This part turns a drone's rudder: it couples an actuator below to the rudder's tubular spar above.

- Datum: the foot of the actuator's output square, on the turning axis.
- Actuator: 12 mm square, 12 mm tall.
- Spar: aluminium tube, 20 mm outside with a 1.5 mm wall. Its lower end is 55 mm above the datum, and it rests on this part.
- Torque: 12 N m rated, 25 N m peak, reversing all the time. Travel is 25° each way.
- There must be no rattle at the square, and the rudder must not lift off in flight. It must still come off for service.
- Between actuator and rudder the part passes through an opening 24 mm wide.
- The joint to the spar may be permanent.
- Weather: rain and salt air. Four are needed a year.

The rudder parts from the actuator at the square, so the permanent joint goes to the spar. The part is turned from 7075-T6, and its square is then broached.

The lower body is 22 mm across and 55 mm tall. It clears the opening by 1 mm a side, and its top forms a shoulder for the tube's end. Above it a 16.9 mm spigot reaches 40 mm into the 17 mm tube, for bonding. At 25 N m the glue sees 2.96 kN / 2,120 mm² = 1.4 MPa.

The square is 12.05 mm wide and 14 mm deep. A round bore runs on to 22 mm, to give the broach's chips somewhere to go. At the square's corners 2.5 mm of wall remains.

Two M5 threads, 6 mm above the foot, take set screws 5 mm long. These keep the rudder from lifting, and hold the play shut. They sit in two adjacent walls of the square, on the right and at the rear, where a key reaches them with the tail cone off. A single M4 screw, tightened to 2 N m, presses with about 2 N m / (0.2 × 4 mm) = 2.5 kN. At 6 mm from the axis to the square's edge that holds 15 N m, so the square would knock when the 25 N m peak reverses. At 3 N m each M5 screw presses with about 3 N m / (0.2 × 5 mm) = 3 kN, and together they hold 2 × 3 kN × 6 mm = 36 N m. They go in with medium thread locker.

The two walls opposite the screws take the peak torque alone, 12.5 N m each. That moves the 3 kN on each wall 4.17 mm off its middle, so the wall bears on 3 × (6 − 4.17) = 5.5 mm of its width. At the edge it sees 2 × 3 kN / (5.5 mm × 12 mm) = 91 MPa, about a fifth of the alloy's yield strength.

CAD program (CadQuery, mm):

```python
"""Rudder socket. Reaches down from the rudder's spar onto the actuator's square."""

import cadquery as cq

FIN_ROOT_Z = 1040
RUDDER_SOCKET_D, RUDDER_SCREW_Z = 22, 6
RUDDER_SPAR = (20, 1.5)
SQUARE, RUDDER_SQUARE_Z = 12, 985
FIT = 0.05


def half_section(points):
    """The outline that is revolved about z, from (diameter, z) along its edge."""
    return cq.Workplane("XZ").polyline([(d / 2, z) for d, z in points]).close()


RUDDER_SPIGOT = RUDDER_SPAR[0] - 2 * RUDDER_SPAR[1] - 2 * FIT

long, d = FIN_ROOT_Z - RUDDER_SQUARE_Z, RUDDER_SPIGOT
socket = half_section([(SQUARE, 0), (RUDDER_SOCKET_D, 0), (RUDDER_SOCKET_D, long), (d, long), (d, long + 39), (d - 2, long + 40), (0, long + 40),
                       (0, 22), (SQUARE, 22)]).revolve(360, (0, 0, 0), (0, 1, 0))
socket = socket.cut(cq.Workplane("XY").rect(SQUARE + FIT, SQUARE + FIT).extrude(14))
for wall in ("YZ", "XZ"):  # on the right and at the rear, within a key's reach
    socket = socket.cut(cq.Workplane(wall).center(0, RUDDER_SCREW_Z).circle(2.5).extrude(RUDDER_SOCKET_D))  # M5

result = socket
```
